- First gear on the motor of a small robot servo; 20,000 a year.
- Motor shaft: 2 mm, knurled to 2.04 mm over its last 2.5 mm. Shaft end 2.8 mm above the motor's mount, which is the datum.
- It drives a steel wheel: 39 teeth, module 0.3, 20 degrees, profile shift −0.3, face from 0.5 to 2.5 mm above the datum, axes 7.65 mm apart.
- Another gear, 5.84 mm across, turns 5.54 mm from the motor axis.
- Up to 18,800 rpm, greased; 38 N mm when the servo stalls.

The centre distance and module leave 12 teeth. That few would be undercut at 20 degrees, so the profile is shifted out by 0.3, which matches the wheel. The shift also leaves 0.5 mm of metal between the tooth roots and the 2 mm bore. The tip circle becomes 4.38 mm and clears the neighbouring gear by 0.43 mm.

Stall puts 38 / 1.8 = 21 N on a tooth, about 110 MPa at its root. Free-cutting brass C360 carries that, runs quietly on steel and lets the shaft's knurl bite in, so a plain reamed bore and a press are enough.

It is turned from rod and hobbed. At 2.5 mm it covers the whole knurl and overlaps the wheel by 0.2 and 0.3 mm, so small errors in pressing don't shorten the contact.

The model, in CadQuery:

```python
"""Motor pinion. Its lower face is z = 0, 0.3 mm above the motor's mount; the shaft's end is at the top."""

import math
import cadquery as cq

SHIFT, PRESSURE_ANGLE = 0.3, 20  # pinions are shifted outward, wheels inward
MODULE = (0.3, 0.3, 0.4, 0.5, 0.6)
PINION_TEETH = (12, 14, 12, 13, 12)
BACKLASH = (0.03, 0.03, 0.03, 0.015, 0.015)  # off each gear of the stage; least where it shows most at the output
MOTOR_PINION_L = 2.5
MOTOR_SHAFT = 2


def tip_d(module, teeth, shift):
    return module * (teeth + 2 + 2 * shift)


def toothed(module, teeth, shift, backlash, outside=None, angle=PRESSURE_ANGLE):
    """Involute outline with a tooth on +X, turned down to `outside` if that is given."""
    alpha, pitch_r = math.radians(angle), module * teeth / 2
    base_r, root_r = pitch_r * math.cos(alpha), pitch_r - module * (1.25 - shift)
    tip_r = (outside or tip_d(module, teeth, shift)) / 2
    foot_r = max(base_r, root_r + 0.2 * module)
    thickness = module * (math.pi / 2 + 2 * shift * math.tan(alpha)) - backlash

    def polar(r, a):
        return r * math.cos(a), r * math.sin(a)

    def flank(r, side, turn):
        roll = math.acos(base_r / r)
        half = thickness / (2 * pitch_r) + math.tan(alpha) - alpha - math.tan(roll) + roll
        return polar(r, turn + side * half)

    step, middle_r = 2 * math.pi / teeth, (foot_r + tip_r) / 2
    outline = cq.Workplane("XY").moveTo(*flank(foot_r, -1, 0))
    for k in range(teeth):
        turn = k * step
        outline = (
            outline
            .threePointArc(flank(middle_r, -1, turn), flank(tip_r, -1, turn))
            .threePointArc(polar(tip_r, turn), flank(tip_r, 1, turn))
            .threePointArc(flank(middle_r, 1, turn), flank(foot_r, 1, turn))
            .threePointArc(polar(root_r, turn + step / 2), flank(foot_r, -1, turn + step))
        )
    return outline.close()


def pinion_outline(n, outside=None):
    return toothed(MODULE[n], PINION_TEETH[n], SHIFT, BACKLASH[n], outside)


result = (
    pinion_outline(0)
    .extrude(MOTOR_PINION_L)
    .faces(">Z")
    .workplane(origin=(0, 0, MOTOR_PINION_L))
    .hole(MOTOR_SHAFT)
)
```
